A grinder's sliding cover must not reach its safety switch unless the hinged front flap is up. Design the piece on the flap's far end that blocks it.

Datum is the hinge pin; x points to the rear, y up. On the cover, a bolt 6 mm thick and 6 mm high with a round tip slides forward. With the cover shut, the tip's centre is at (−2, −6). The switch is surely off once the cover is 15 mm or more from shut.

When up, the flap slopes at 37 degrees to the rear. Its outer face passes 3 mm under the pin, and its sheet begins 18 mm up the slope; from there to 31 mm its end is free for fixing. From there it swings 233 degrees to hang down. Around the pin 20 mm is free, and along the flap 33 mm, in the bolt's plane. Someone may shove the cover with 150 N. It gets wet; 60 a year.

A disc round the hinge pin blocks the bolt at almost any angle, and one slot lets it in when the flap is up. No spring or moving latch is needed.

The disc's radius is 16 mm and the bolt's tip has 3 mm, so they meet with the tip's centre √(19² − 6²) = 18 mm behind the pin. When shut, that centre lies 2 mm in front of the pin, so a blocked cover stops 20 mm short, safely beyond the switch's 15 mm.

The slot is 8 mm wide and leaves 1 mm round the bolt; its mouth has 1 mm radii to guide the tip in. The disc ends short of the flap's sheet, so a 10 mm wide tail runs along the flap's edge to 31 mm and gives about 13 mm for the weld.

The cam is 6 mm 304, as thick as the bolt so that they meet over their full width. It is laser-cut, tumbled, welded on and passivated. How far the bolt enters with the flap a few degrees from up is to be tried.

The part in build123d (millimetres):

```python
"""Flap cam."""

import math
from functools import cache
from build123d import *

GUIDE_T = 6
HINGE_T = 1.5
HINGE_PIN = 3
HINGE_R = HINGE_PIN / 2 + HINGE_T
FLAP_SLOPE = 37
FLAP_SHOULDER = 31
CAM_R, CAM_TAIL_W, BOLT_H, BOLT_DROP, BOLT_PAST, BOLT_PLAY = 16, 10, 6, 6, 2, 1  # the middle of the bolt's round tip comes so far under and past the pin


def polar(r, angle):
    return r * math.cos(math.radians(angle)), r * math.sin(math.radians(angle))


def turned_by(point, angle):
    c, s = polar(1, angle)
    return point[0] * c - point[1] * s, point[0] * s + point[1] * c


def on_flap(along, under=HINGE_R):
    """A point so far up the slope from the pin, and so far under it: by default on the flap's outer face."""
    return turned_by((along, -under), FLAP_SLOPE)


@cache
def make_flap_cam():
    """Its y is the height; its tail is welded to the flap's far end."""
    with BuildPart() as cam:
        with BuildSketch() as flat:
            Circle(CAM_R)
            SlotCenterPoint(on_flap(CAM_R), on_flap(FLAP_SHOULDER - CAM_TAIL_W / 2), CAM_TAIL_W)
            SlotCenterPoint((CAM_R, -BOLT_DROP), (-BOLT_PAST, -BOLT_DROP), BOLT_H + 2 * BOLT_PLAY, mode=Mode.SUBTRACT)
            fillet(flat.vertices().sort_by_distance((CAM_R, -CAM_R))[:2], 1)
        extrude(amount=GUIDE_T)
    return cam.part


result = make_flap_cam()
```
